We need the bracket that joins a trolley's wheel axle to the cross-member above it, one for each wheel, 4,000 a year.

Measure from the axle's centre, z up, and y outward from the trolley's centreline. The axle is a 20 mm bar running along y through both brackets. The cross-member is a folded channel, 64 mm wide along the trolley. Its underside is at z = 119 and is flat over the middle 49 mm, between the bends of 7.5 mm outer radius. A 3 mm thick washer, 37 across, must bear flat on your bracket's outer side at y = 99. The 200 mm tyre begins at y = 105, so nothing may stand out beyond the washer's seat. The floor is at z = -100.

The wheel pushes up with 1,895 N, centred at y = 135. In turns it also thrusts sideways against the washer.

The washer needs a flat, clean face, and the bracket needs depth behind it against side thrust. Stock 50 x 25 x 3 steel channel in S355 gives both, with its back to the wheel and its flanges pointing inboard. It is sawn to 149.25 mm and drilled once. Its 50 mm width passes the cross-member's flat by 0.5 mm a side, where the bend has risen only 0.02 mm, so it still butts close enough to weld.

The hole is 20.5 mm, so the axle slides through easily in the welding jig. Its centre sits 0.25 mm below the axle's, which puts the top of the hole on the bar and all the play underneath. The load then passes by contact, 1,895 N / (20 x 3 mm) = 32 MPa, and the weld need not carry it. That weld goes on the inboard side, clear of the washer.

The channel runs 30 mm below the hole's centre and stays about 70 mm off the floor.

The part in CadQuery (millimetres):

```python
"""Axle hanger. Stock channel; the origin is the centre of the axle's hole, on the outer face of its back. Here +y points inboard, opposite to the brief's y."""

import cadquery as cq

DECK_T = 18
DECK_TOP = 280
RAIL_H = 40
RAIL_TOP = DECK_TOP - DECK_T
RAIL_BOTTOM = RAIL_TOP - RAIL_H
SHEET_T = 3
BEARER_Z = RAIL_BOTTOM - SHEET_T
HANGER_W = 50
HANGER_H, HANGER_T, HANGER_TOE = 25, 3, 30
HANGER_HOLE = 20.5  # the hanger rests on the axle, with all the play below it
WHEEL_D = 200
AXLE_Z = WHEEL_D / 2
AXLE_D = 20
HANGER_Z = AXLE_Z - (HANGER_HOLE - AXLE_D) / 2

hanger = (
    cq.Workplane("XY", origin=(0, 0, -HANGER_TOE))
    .moveTo(-HANGER_W / 2, 0)
    .lineTo(HANGER_W / 2, 0)
    .lineTo(HANGER_W / 2, HANGER_H)
    .lineTo(HANGER_W / 2 - HANGER_T, HANGER_H)
    .lineTo(HANGER_W / 2 - HANGER_T, HANGER_T)
    .lineTo(-HANGER_W / 2 + HANGER_T, HANGER_T)
    .lineTo(-HANGER_W / 2 + HANGER_T, HANGER_H)
    .lineTo(-HANGER_W / 2, HANGER_H)
    .close()
    .extrude(HANGER_TOE + BEARER_Z - HANGER_Z)
)
hanger = hanger.cut(cq.Workplane("XZ").circle(HANGER_HOLE / 2).extrude(HANGER_H, both=True))

result = hanger
```
